A chiller's coolant tank is a U-shaped stainless trough, 280 mm wide outside, whose floor must stand 20 mm above the deck to leave room for insulation; this part closes its rear end and supports that end, with 70 N when full. From the middle of the wall at deck level, the lid lies at 181 mm, a return pipe enters 100 mm to one side at 167 mm, and overflow and drain leave 86 mm to the other side at 156 and 29 mm, each needing a 12.2 mm hole. The deck has M4 threads 128 mm either side of the middle and 27 mm behind the wall's outer face, and its flat top ends 36.7 mm behind that face; 20 mm of foam will cover the wall, the liquid is water-glycol at 0 to 40 °C, and 1,500 tanks a year are planned.

The wall has to end somewhere below the tank, so I let it run on to the deck and serve as the leg too. That saves brackets, and the 20 mm below the trough's floor is the room for the foam. The leg is also a cold bridge, but a thin one: 1 mm of stainless.

Stainless 304 bears glycol and welds to the trough without filler of another kind. The sheet is laser-cut with one bend. It is 280 mm wide, flush with the trough, so the TIG torch reaches every seam from outside.

At deck level a foot turns outward by 35 mm, just short of where the deck's flat top ends. Its two 5 mm holes lie 27 mm out, where 20 mm of foam leaves the screws in reach. The three pipe holes share one size, 12.2 mm, which gives the pipe and the turned stubs a close fit for welding.

CAD program (FreeCAD, mm):

```python
"""Tank back.

The origin is on the floor, under the middle of the cabinet's front; Y points to the rear, Z up.
The middle of the wall's outer face at deck level is at (0, 347, 241).
"""

import math
import FreeCAD as App
import Part
from FreeCAD import Vector

SHEET_CLEAR = 5
DECK = 241
TANK, TANK_Y, TANK_T, FOAM_T, FOAM_LAYERS = (280, 232), 231, 1, 10, 2
LAGGING = FOAM_T * FOAM_LAYERS
TANK_BACK = TANK_Y + TANK[1] / 2
TANK_FLOOR = DECK + LAGGING
TANK_TOP = 422
TANK_FOOT = 35
PUMP_X = -46
VOLUTE_OUT = (-40, 42)
STUB_HOLE = 12.2
SUPPLY_X, RETURN_X, RETURN_Z, OVERFLOW_Z, DRAIN_Z = PUMP_X + VOLUTE_OUT[0], 100, 408, 397, TANK_FLOOR + 9
UP = Vector(0, 0, 1)
AFT = Vector(0, 1, 0)


def pierce(sheet, d, places, out):
    """Round holes through a sheet that lies at the places."""
    holes = [Part.makeCylinder(d / 2, 8, p - out * 4, out) for p in places]
    return sheet.cut(holes)


y = TANK_BACK
stubs = [(RETURN_X, RETURN_Z), (SUPPLY_X, OVERFLOW_Z), (SUPPLY_X, DRAIN_Z)]

# Folded sheet. Inside radius: one thickness.
x = -TANK[0] / 2
bend_y, bend_z = y + TANK_T, DECK + 2 * TANK_T
foot_y = y + TANK_FOOT


def bend(r):
    mid = r * math.sqrt(0.5)
    return Part.Arc(
        Vector(x, bend_y - r, bend_z),
        Vector(x, bend_y - mid, bend_z - mid),
        Vector(x, bend_y, bend_z - r),
    ).toShape()


outer, inner = bend(2 * TANK_T), bend(TANK_T)
section = Part.Wire([
    Part.makeLine(Vector(x, y - TANK_T, TANK_TOP), Vector(x, y - TANK_T, bend_z)),
    outer,
    Part.makeLine(Vector(x, bend_y, DECK), Vector(x, foot_y, DECK)),
    Part.makeLine(Vector(x, foot_y, DECK), Vector(x, foot_y, DECK + TANK_T)),
    Part.makeLine(Vector(x, foot_y, DECK + TANK_T), Vector(x, bend_y, DECK + TANK_T)),
    inner,
    Part.makeLine(Vector(x, y, bend_z), Vector(x, y, TANK_TOP)),
    Part.makeLine(Vector(x, y, TANK_TOP), Vector(x, y - TANK_T, TANK_TOP)),
])
end = Part.Face(section).extrude(Vector(TANK[0], 0, 0))

end = pierce(end, STUB_HOLE, [Vector(px, y, pz) for px, pz in stubs], AFT)
end = pierce(end, SHEET_CLEAR, [Vector(px, TANK_BACK + 27, DECK) for px in (-128, 128)], UP)

result = end
Part.show(result)
```
